A rover's arm stands on this part, which turns in a bearing under the deck and reaches up through it; two are needed a year. With the lower face of the bearing's inner ring (bore 50, outside 55.6, width 8 mm) as datum, a driving disc closes the ring from below with a 24.96 mm spigot, 2 mm high, and four M3 screws on a 42 mm circle at 30°, 90°, 210° and 270°, and must clamp the ring; the arm's bracket rests 36.3 mm above on four M3 screws at x ±16, y ±9 mm. The deck lies between 12.3 and 15.3 mm, is lowered over the part at assembly and has a 47 mm opening that should not stay open to dirt, while the arm brings 4.1 N m of tilt, 12 N of weight and up to 4.4 N m of drive torque.

Everything but the eight M3 holes is round about one axis, so I turn it from 6061 bar in two set-ups, and drill and tap each end's four holes with driven tools in the same set-up.

The bearing seat is 49.99 mm, so that the ring slides on, and 7.8 mm long. That is 0.2 mm less than the ring's width, so the disc pulls the ring against the 55 mm rim above it. The rim is wider than the deck's 47 mm opening and closes it from below with 1.3 mm to spare.

A post of 18 mm passes the deck; 4.1 N m bends it at 7 MPa. Its head is 44 mm wide and 6 mm thick, enough for the bracket's four M3 threads, and goes through the opening with 1.5 mm all round.

A 25 mm recess centres the disc's spigot. The part is anodised black, with the bearing seat masked to keep its fit.

CAD program (OpenSCAD, mm):

```openscad
// Turntable, its post upward. z = 0 is its lower end, 0.2 mm above the lower face of the bearing's inner ring.

$fn = 96;
eps = 0.01;

PLATE = 3.04;
DECK_T = 3;
DECK_Z = 128;
TUBE = 25.4;
FRAME_TOP = DECK_Z - DECK_T;
FRAME_LOW = FRAME_TOP - TUBE;
SERVO_EAR_T = 2.5;
HORN_Z = 16.6;
BASE_TOP = FRAME_LOW;
YAW_SERVO_Z = BASE_TOP - PLATE - SERVO_EAR_T;
SLEW_BORE = 50;
SLEW_W = 8;
SLEW_JOURNAL = SLEW_BORE - 0.01;
DISC_WEB = 2;
SLEW_Z = YAW_SERVO_Z + HORN_Z + DISC_WEB;
SLEW_NIP = 0.2;  // the bearing's inner ring stands proud of its seat, so that the disc clamps it against the rim
SLEW_SEAT = SLEW_W - SLEW_NIP;
DISC_D = 55;
DISC_PCD = 42;
DISC_ANGLES = [30, 90, 210, 270];
TABLE_RIM = 3;
TABLE_RECESS = 25;
TABLE_RECESS_H = 3;
SHOULDER_Z = 204;
POST_D = 18;
POST_HEAD_D = 44;
POST_HEAD_H = 6;
CRADLE_L = 55;
WEB_BOLTS = [for (x = [-16, 16], y = [-9, 9]) [x, y]];
TABLE_H = SHOULDER_Z - CRADLE_L - SLEW_Z - SLEW_NIP;
END_CHAMFER = 0.5;
RECESS_CHAMFER = 0.3;

module profile() {
    polygon([
        // bearing seat
        [SLEW_JOURNAL / 2 - END_CHAMFER, 0],
        [SLEW_JOURNAL / 2, END_CHAMFER],
        [SLEW_JOURNAL / 2, SLEW_SEAT],
        // rim
        [DISC_D / 2, SLEW_SEAT],
        [DISC_D / 2, SLEW_SEAT + TABLE_RIM],
        // post and its head
        [POST_D / 2, SLEW_SEAT + TABLE_RIM],
        [POST_D / 2, TABLE_H - POST_HEAD_H],
        [POST_HEAD_D / 2, TABLE_H - POST_HEAD_H],
        [POST_HEAD_D / 2, TABLE_H - END_CHAMFER],
        [POST_HEAD_D / 2 - END_CHAMFER, TABLE_H],
        [0, TABLE_H],
        // centres the coupling disc
        [0, TABLE_RECESS_H],
        [TABLE_RECESS / 2, TABLE_RECESS_H],
        [TABLE_RECESS / 2, RECESS_CHAMFER],
        [TABLE_RECESS / 2 + RECESS_CHAMFER, 0]
    ]);
}

difference() {
    rotate_extrude() profile();

    for (p = WEB_BOLTS)
        translate([p[0], p[1], TABLE_H - POST_HEAD_H - eps])
            cylinder(r = 1.5, h = POST_HEAD_H + 2 * eps);  // M3

    for (a = DISC_ANGLES)
        rotate([0, 0, a])
            translate([DISC_PCD / 2, 0, -eps])
                cylinder(r = 1.5, h = SLEW_SEAT + TABLE_RIM + 2 * eps);  // M3
}
```
